Four posts come up through the deck of a camera dolly, one per wheel bogie, and each needs a collar under its head. It is in plain view on hired equipment and stands in the rain.

Zero is the deck's underside. The deck is 12 mm thick with a plain 25 mm hole, in a rounded ear of 46 mm. At three posts a bearing's inner ring (15 mm bore, 20.4 mm outside) ends at zero, and the Ø15 post's head, 22 mm across, comes down at 26 mm. The collar passes about 10 kN from head to ring and turns ±6° with the post, without touching the deck. A fitter must be able to hold it still while tightening.

At the fourth post the head and collar sit 3 mm higher and slide ±3 mm with the post, to which the collar is glued, as nothing clamps it; there the collar's lower end is the stop, against a bush that ends at zero. That makes 160 a year.

The collar has to carry clamping force through the deck and also cover the hole it passes through, so it is a narrow neck under a wide cap.

The neck is 20 mm across and 13 mm long. It lands on the inner ring only, or at the fourth post on the bush, and clears the 25 mm hole by 2.5 mm all round. With chamfers its end face keeps 102 mm², so 10 kN gives 98 MPa, which stainless steel 303 takes.

The cap is 40 mm across and 13 mm high. It overlaps the hole by 7.5 mm all round and stays within the 46 mm ear. Its underside runs at least 1 mm above the deck, so it can turn freely. A 3 mm chamfer takes the sharp edge off the top.

Six 3.5 mm holes round the rim take a pin spanner. The 15.1 mm bore slips over the post. The piece is turned from bar and polished.

The model, in FreeCAD:

```python
"""Pivot collar. z = 0 is the cap's underside, 13 mm above the deck's underside (16 mm at the fourth post); z points up."""

import FreeCAD as App
import Part
from FreeCAD import Vector

B6002 = (15, 20.4, 32, 9)
SHOULDER_D = 20
COLLAR_D, COLLAR_H = 40, 13
DECK_T = 12
UP = Vector(0, 0, 1)
FAR = Vector(0, 1, 0)


def radial(angle, r, z):
    """A place round the collar's axis, its z pointing outward."""
    turn = App.Placement(Vector(), App.Rotation(UP, angle))
    return turn * App.Placement(Vector(r, 0, z), App.Rotation(FAR, 90))


def half_section(*points):
    """The profile of a round piece from (radius, z) corners; a third number chamfers that corner."""
    corners = [Vector(p[0], 0, p[1]) for p in points]
    outline = []
    for i, point in enumerate(points):
        here = corners[i]
        if len(point) > 2:
            for other in (corners[i - 1], corners[(i + 1) % len(corners)]):
                outline.append(here + (other - here).normalize() * point[2])
        else:
            outline.append(here)
    return Part.Face(Part.makePolygon(outline + outline[:1]))


def drilled(d, depth, point=0.3):
    shank = Part.makeCylinder(d / 2, depth, Vector(0, 0, -depth))
    tip = Part.makeCone(0, d / 2, point * d, Vector(0, 0, -depth - point * d))
    return shank.fuse(tip)


def make_pivot_collar():
    bore, neck = B6002[0] / 2 + 0.05, -DECK_T - 1
    profile = half_section(
        (bore, neck, 0.3),
        (SHOULDER_D / 2, neck, 0.3),
        (SHOULDER_D / 2, 0),
        (COLLAR_D / 2, 0, 0.5),
        (COLLAR_D / 2, COLLAR_H, 3),
        (bore, COLLAR_H, 0.6),
    )
    collar = profile.revolve(Vector(0, 0, 0), UP, 360)
    hole = drilled(3.5, 5)
    places = [radial(30 + k * 60, COLLAR_D / 2, 5) for k in range(6)]
    return collar.cut([hole.transformed(place.toMatrix()) for place in places])


result = make_pivot_collar()
Part.show(result)
```
